- Job: an idler between sun and ring in the first stage of a servo gearhead. There are three per unit, so 4,500 a year.
- Sun: 12 teeth, module 0.5, 20° pressure angle, shift +0.4.
- Ring: 108 teeth, fixed, its profile shifted inward by 0.4 of the module.
- The three axes lie 15 mm from the centre, 120° apart.
- Each turns on a hardened 8 mm pin through a drawn-cup needle bearing, 12 mm outside and 8 mm long, which is pressed into the gear.
- Flat faces on either side are 8.2 mm apart.
- Load: up to 510 N on the pin, half from each mesh, with the teeth loaded on both flanks in turn. Up to 900 rpm on the pin, in grease.
- Slack at the gearhead's output matters.

The centre distance fixes the teeth: 15 = 0.25 × (12 + z), so z = 48. A shift of −0.4 balances the sun's +0.4. The tips are then 24.6 mm across, and neighbouring planets, 26 mm apart, clear each other by 1.4 mm.

Width is 8 mm, which gives 0.1 mm of play on each side and supports the needle cup over 7.4 mm of its length, all but the bevels at the bore's ends. The bore is 11.98 mm; a drawn cup takes its true shape from it, so the bore is finished after hardening. Between bore and tooth roots there are over 5 mm of steel, enough to keep the press fit from spreading the teeth.

The gear is hobbed from 16MnCr5 and case-hardened, since each tooth is bent both ways in every turn and needs a tough core. Only 0.025 mm comes off each tooth for backlash. The tooth tips are bevelled by 0.2 mm at both faces, and the bore's ends by 0.3 mm.

The part in FreeCAD (millimetres):

```python
"""Input planet."""

import math
import FreeCAD as App
import Part
from FreeCAD import Vector

EDGE = 0.3  # broken edges
PRESS = 0.02  # interference of a pressed pin, cup, key or plug


class Stage:
    """A planetary stage: its module, its planets' tooth count and width, and what comes off each tooth for backlash."""

    def __init__(self, module, planet, width, backlash):
        self.module = module
        self.planet = planet
        self.width = width
        self.backlash = backlash
        self.planet_d = module * (planet + 2 - 2 * SHIFT)


PRESSURE_ANGLE = 20
SHIFT = 0.4
INPUT = Stage(module=0.5, planet=48, width=8, backlash=0.025)
FLOAT = 0.1  # carries the teeth's outline past the blank's rim and ends, for a clean cut
INPUT_NEEDLES = (8, 12, 8)


def rotated(point, angle):
    c, s = math.cos(math.radians(angle)), math.sin(math.radians(angle))
    return Vector(point[0] * c - point[1] * s, point[0] * s + point[1] * c, 0)


def turned(rows):
    """A solid of revolution from rows of (diameter, z)."""
    points = [Vector(d / 2, 0, z) for d, z in rows]
    profile = Part.Face(Part.makePolygon(points + points[:1]))
    return profile.revolve(Vector(0, 0, 0), Vector(0, 0, 1), 360)


def involute_outline(module, teeth, shift, tip_d, root_d, thin):
    """A spur gear's outline with a tooth on +x; thin comes off each tooth at the pitch circle."""
    alpha, pitch_r = math.radians(PRESSURE_ANGLE), module * teeth / 2
    base_r, involute = pitch_r * math.cos(alpha), lambda a: math.tan(a) - a
    at_base = (module * (math.pi / 2 + 2 * shift * math.tan(alpha)) - thin) / (2 * pitch_r) + involute(alpha)
    start_r = max(base_r, root_d / 2)
    flank = [(r, math.degrees(at_base - involute(math.acos(base_r / r))))
             for r in (start_r + (tip_d / 2 - start_r) * t for t in (0, 0.1, 0.35, 0.65, 1))]
    foot, step = flank[0][1], 360 / teeth

    def line(r1, r2, angle):
        return Part.LineSegment(rotated((r1, 0), angle), rotated((r2, 0), angle)).toShape()

    def arc(r, start, end):
        return Part.Arc(*[rotated((r, 0), a) for a in (start, (start + end) / 2, end)]).toShape()

    def spline(points):
        curve = Part.BSplineCurve()
        curve.interpolate(points)
        return curve.toShape()

    edges = []
    for k in range(teeth):
        turn = k * step
        if start_r > root_d / 2:
            edges.append(line(root_d / 2, start_r, turn - foot))
        edges.append(spline([rotated((r, 0), turn - a) for r, a in flank]))
        edges.append(arc(tip_d / 2, turn - flank[-1][1], turn + flank[-1][1]))
        edges.append(spline([rotated((r, 0), turn + a) for r, a in reversed(flank)]))
        if start_r > root_d / 2:
            edges.append(line(start_r, root_d / 2, turn + foot))
        edges.append(arc(root_d / 2, turn + foot, turn + step - foot))
    return Part.Face(Part.Wire(edges))


TOOTH_BEVEL = 0.2


def blank(d, width, bevel):
    """Rows of a disc with both edges bevelled."""
    return [(d - 2 * bevel, 0), (d, bevel), (d, width - bevel), (d - 2 * bevel, width)]


def chamfered_bore(d, width):
    return [(d + 2 * EDGE, width), (d, width - EDGE), (d, EDGE), (d + 2 * EDGE, 0)]


stage = INPUT
bore = INPUT_NEEDLES[1] - PRESS

teeth = involute_outline(stage.module, stage.planet, -SHIFT, stage.planet_d + FLOAT,
                         stage.planet_d - 4.5 * stage.module, stage.backlash)
teeth = teeth.translated(Vector(0, 0, -FLOAT)).extrude(Vector(0, 0, stage.width + 2 * FLOAT))

# half a tooth's turn puts the blank's seam in a gap
wheel = turned([*blank(stage.planet_d, stage.width, TOOTH_BEVEL), *chamfered_bore(bore, stage.width)])
wheel = wheel.rotated(Vector(0, 0, 0), Vector(0, 0, 1), 180 / stage.planet)

result = wheel.common(teeth)
Part.show(result)
```
